Please design the seal between a motor's terminal box and its lid. The motor is hosed down in food plants and stands in dusty workshops, in 40 °C air.

All sizes are centred on the box. Its flat rim is 94 mm square outside. The opening is at most 83 mm across, its corners cut to leave 58 mm sides before rounding. The lid has a matching flat land above the rim.

Four M4 screws hold the lid, on an 85 mm square. They pass through the lid from outside. Round each, the lid has a metal stop 8 mm across, which rests on the rim, keeps the two faces 1.5 mm apart and earths the lid.

The installer takes the lid off to set the voltage and connect the cable, and the seal must come away with it. One goes into each of 20,000 motors a year.

With the faces held 1.5 mm apart, 2 mm nitrile sheet is squeezed by 25%. The stops set that, not the installer's hand.

The lid's screw holes are open to the weather, so the seal has to pass inside them. A square ring 93 mm across can't: the stops reach 46.5 mm from the centre lines, exactly its outer edge, and would cut it through at every corner. So the ring is eight-sided. It is 93 mm across outside, with 61 mm sides before rounding, and passes each stop with about 1.7 mm to spare. The screws stay outside the sealed room, and the ring needs no holes.

Inside it is 84 mm across, with 57 mm sides before rounding. That keeps it on the rim and makes the band about 4.5 mm wide all round, enough to cut cleanly and to glue to the lid. It is cut from flat sheet on a steel-rule die.

The model, in CadQuery:

```python
"""Lid gasket."""

import cadquery as cq

GASKET_T = 2
LID_GASKET_OUT, LID_GASKET_IN = (93, 61, 4), (84, 57, 3)  # width, flat, corner


def octagon(width, flat, corner):
    """A square with its corners cut off, so that its sides keep the length flat."""
    return (
        cq.Workplane("XY")
        .box(width, width, GASKET_T, centered=(True, True, False))
        .edges("|Z")
        .chamfer((width - flat) / 2)
        .edges("|Z")
        .fillet(corner)
    )


gasket = octagon(*LID_GASKET_OUT).cut(octagon(*LID_GASKET_IN))

result = gasket
```
